The connector box on the back of a robot's base is an open sheet-metal shell. Its rim faces a flat machined face on the base, and this part closes the gap between them.

- Rim: 172 by 152 mm outside, wall 2 mm, corners welded and dressed.
- Four posts, not this part, hold the rim 1.4 mm off the base.
- The posts are hexagons, 8 mm across flats, inside the box at ±76 and ±66 mm from its centre.
- Keep out dust and oil mist, also where the welded corners are slightly uneven.
- The thin box must not bow when its screws are tightened.
- 300 a year.

The gap is fixed at 1.4 mm, so the seal has to give way easily. Solid rubber would push back hard enough to bow the sheet. I choose closed-cell foam, 2 mm thick, which the rim squeezes by 0.6 mm, or 30 %; that also takes up uneven corners.

The ring is 174 by 154 mm outside and 6 mm wide. It reaches 1 mm beyond the rim outside and 3 mm past the wall inside, so a gasket laid slightly off still lies under the whole rim. It can't be much wider: its inner edge passes the posts' corners with about 0.4 mm to spare.

It is laser-cut from sheet, which needs no cutting die for 300 pieces. It has no screw holes, because the posts stand inside it.

The model, in CadQuery:

```python
"""Box gasket."""

import cadquery as cq

BOX_W = 172
BOX_H = 152
GASKET_T = 2
GASKET_W = 6


def plate(w, h, t, r=3):
    return cq.Workplane("XY").rect(w, h).extrude(t).edges("|Z").fillet(r)


w, h = BOX_W + 2, BOX_H + 2
gasket = plate(w, h, GASKET_T).cut(plate(w - 2 * GASKET_W, h - 2 * GASKET_W, GASKET_T))

result = gasket
```
